A robot car's gear motor stands beside this part, which fixes it to the deck. Take the deck face as z = 0, the gearbox's flat face as y = 0 with the wheel toward +y, and x = 0 midway between two M3 deck screws at x ±7.75, y −6.8. The wheel axis is at x −11.75, z 13.8, where the gearbox has a round cap 5.6 mm across and 1.2 high. Its M3 bolts are at x 8.75, z 5.05 and 22.55, and a nub 4.4 mm across and 1.8 high stands at x 0.25, z 13.8. On the car's other side all x values change sign, and one part number must serve both. The part hangs under the deck, so z counts downward; a hand on the deck makes the wheel push up, toward the deck, with 26.7 N at y 30.7. Yearly need: 10,000, for dry rooms.

The wheel's push tips the part on the start of its bend, at y −2.2, and lifts the foot's free end. The foot bends most at that line: 26.7 N × 32.9 mm = 878 N mm. A plain angle of S235, 1.2 mm thick and 27 mm wide, sees 878 / 6.48 = 136 MPa there against a yield of 235; 1.0 mm would see 195. This sum spreads the load over the whole width, but both gearbox bolts stand at one side, and only 9.5 mm of steel is left across the eye and the notches. So a load test is needed.

To serve both hands, the upright has four bolt holes on a 17.5 mm square, a 7 mm eye for the nub and a notch in each side for the cap. The 15 mm foot reaches 8.2 mm past the screws, which gives them a lever only when the car is lifted and the wheel hangs. Against the wheel's push they have just the 4.6 mm to the bend, and carry 878 / 4.6 = 191 N between them.

A progressive die pierces, trims and bends it, which suits 10,000 a year, and zinc plating follows. The inner bend radius is 1 mm, and the two bolt holes nearest the foot start 1.25 mm from the end of the bend. That is less than the usual 1.5 thicknesses, 1.8 mm, so the die must pierce these two after bending, or they are drawn oval. The free corners are rounded by 1 mm.

The model, in build123d:

```python
"""Motor clamp. An angle for either hand: foot on z = 0 toward -y, the gear case against its face y = 0."""

from build123d import *

M3_CLEAR = 3.2
ROW_Y = 22  # the deck screws' row, from the car's middle line
AXLE_X, AXLE_RISE = 21, 13.8  # the wheel axis: from the deck's rear edge, and off the deck face
CASE_Y = 38.2
CASE_HALF = 9.4
MOUNT_X = 20.5
MOUNT_PITCH = 17.5
CLAMP_T, CLAMP_BEND, CLAMP_W, CLAMP_H, CLAMP_FOOT, CLAMP_CORNER = 1.2, 1, 27, 27, 15, 1
CLAMP_EYE, FOOT_PITCH = 7, 15.5
CLAMP_X = AXLE_X + MOUNT_X - MOUNT_PITCH / 2
CLAMP_Y = CASE_Y - CASE_HALF

with BuildPart() as clamp:
    with BuildSketch(Plane.YZ) as angle:
        Polygon((0, 0), (0, CLAMP_H), (-CLAMP_T, CLAMP_H), (-CLAMP_T, CLAMP_T), (-CLAMP_FOOT, CLAMP_T), (-CLAMP_FOOT, 0), align=None)
        fillet(angle.vertices().sort_by_distance((0, 0, 0))[0], CLAMP_BEND + CLAMP_T)
        fillet(angle.vertices().sort_by_distance((-CLAMP_T, CLAMP_T, 0))[0], CLAMP_BEND)
    extrude(amount=CLAMP_W / 2, both=True)
    fillet(clamp.edges().filter_by(Axis.Y).group_by(Axis.Z)[-1] + clamp.edges().filter_by(Axis.Z).group_by(Axis.Y)[0], CLAMP_CORNER)
    with BuildSketch(Plane.XZ):
        with Locations((0, AXLE_RISE)):
            Circle(CLAMP_EYE / 2)  # clears the nub
            with GridLocations(MOUNT_PITCH, MOUNT_PITCH, 2, 2):
                Circle(M3_CLEAR / 2)
            with GridLocations(CLAMP_W, 0, 2, 1):
                SlotCenterToCenter(CLAMP_W - 2 * (CLAMP_X - AXLE_X), CLAMP_EYE)  # clears the cap of the spindle's bearing
    extrude(amount=CLAMP_T, mode=Mode.SUBTRACT)
    with BuildSketch():
        with Locations((0, ROW_Y - CLAMP_Y)), GridLocations(FOOT_PITCH, 0, 2, 1):
            Circle(M3_CLEAR / 2)
    extrude(amount=CLAMP_T, mode=Mode.SUBTRACT)

result = clamp.part
```
